Between a robot's shoulder servo and its hollow arm shaft, this piece passes up to 14 N m but no thrust, and it stops an unpowered arm before its cable winds up. From the servo horn's face (30 mm wide, four M3 threads on a 22 mm circle, central recess 8 mm wide and 2 mm deep) the 20 mm shaft begins 7.5 mm out, with a 12 mm bore 14 mm deep and a 4.02 mm slot 9 mm deep across its end. A fixed 4 mm stop pin points at the axis, 3 mm above the horn, its tip 16 mm from the axis, inside a 38 mm bore; the arm must be stopped 133° each way from its middle position, and 200 pieces are made a year.

I turn it in stainless steel 303, because it takes both the torque and the knocks of the stop. A short 7.96 mm spigot centres it in the horn, and a 4 mm flange takes the four screws.

An 11.96 mm stem reaches 12 mm into the shaft. A 4 mm cross pin through it runs in the shaft's slot with 1 mm left beyond it, and the shaft's end stands 1 mm off the hub's shoulder, so the servo feels no thrust. At the pin's hole the stem has about 240 mm³ of torsional section: 14 N m gives 58 MPa.

The flange is milled to 28 mm, which passes inside the pin's tip, except for a lug 18.5 mm from the axis that overlaps the pin by 2.5 mm. The lug's flanks lie 47° to each side, which gives the 133°, and they are set off by the pin's radius so that they meet it flat. Their roots are rounded at 2.6 mm.

The part in OpenSCAD (millimetres):

```openscad
/* Pitch hub. Its lug stops an arm that falls or is turned without power, before the lead winds up on the shaft. It goes on before the shaft and the arm, with the servo set to where the arm will hang and the lug down, on the side where the shaft is slotted for its cable; with the arm level in front, its middle position, the lug points away from the stop pin. */

$fn = 96;

CLEARANCE = 3.4;
TIGHT = 0.02;  // seats of bearings and pins are this much under size
LARGE_LIFT = 4.5;
LARGE_PCD = 22;
SHAFT_START = 12;
SHAFT_PIN = 6;
// the hub's flange, its stop lug, and the radius at the lug's root
HUB_D = 28;
HUB_LUG_D = 37;
HUB_LUG_R = 2.6;
PITCH_STOP = 133;
STOP_PIN_D = 4;
PIN_HOLE = 4 - TIGHT;
SPIGOT_D = 7.96;
SPIGOT_L = 1.5;
FLANGE_T = 4;
SHOULDER_D = 16;
SHOULDER_TOP = 6.5;
JOURNAL_D = 11.96;
HUB_TOP = 19.5;
BREAK = 0.4;  // lead-in chamfer on turned edges
HUB_PIN = SHAFT_START + SHAFT_PIN - LARGE_LIFT;
eps = 0.1;

// A lathe piece about z, with a chamfer on each edge that stands out.
module turned() {
    rotate_extrude()
        polygon([
            [0, -SPIGOT_L],
            [SPIGOT_D / 2 - BREAK, -SPIGOT_L],
            [SPIGOT_D / 2, -SPIGOT_L + BREAK],
            [SPIGOT_D / 2, 0],
            [HUB_LUG_D / 2 - BREAK, 0],
            [HUB_LUG_D / 2, BREAK],
            [HUB_LUG_D / 2, FLANGE_T - BREAK],
            [HUB_LUG_D / 2 - BREAK, FLANGE_T],
            [SHOULDER_D / 2, FLANGE_T],
            [SHOULDER_D / 2, SHOULDER_TOP - BREAK],
            [SHOULDER_D / 2 - BREAK, SHOULDER_TOP],
            [JOURNAL_D / 2, SHOULDER_TOP],
            [JOURNAL_D / 2, HUB_TOP - BREAK],
            [JOURNAL_D / 2 - BREAK, HUB_TOP],
            [0, HUB_TOP]
        ]);
}

// A disc with a lug on its +y side, whose flanks lie flat on the stop pin.
module hub_outline() {
    flank = 180 - PITCH_STOP;
    apex = STOP_PIN_D / 2 / sin(flank);
    reach = HUB_LUG_D;
    offset(r = -HUB_LUG_R) offset(delta = HUB_LUG_R) {
        intersection() {
            polygon([
                [0, apex],
                [reach * sin(flank), apex + reach * cos(flank)],
                [-reach * sin(flank), apex + reach * cos(flank)]
            ]);
            circle(d = HUB_LUG_D + 2);
        }
        circle(d = HUB_D);
    }
}

// Upright holes through the flange.
module horn_holes() {
    for (a = [45 : 90 : 315])
        rotate([0, 0, a])
            translate([LARGE_PCD / 2, 0, -eps])
                cylinder(d = CLEARANCE, h = FLANGE_T + 2 * eps);
}

difference() {
    intersection() {
        turned();
        linear_extrude(height = 50, center = true) hub_outline();
    }
    horn_holes();
    translate([0, 0, HUB_PIN])
        rotate([0, 90, 0])
            cylinder(d = PIN_HOLE, h = 30, center = true);
}
```
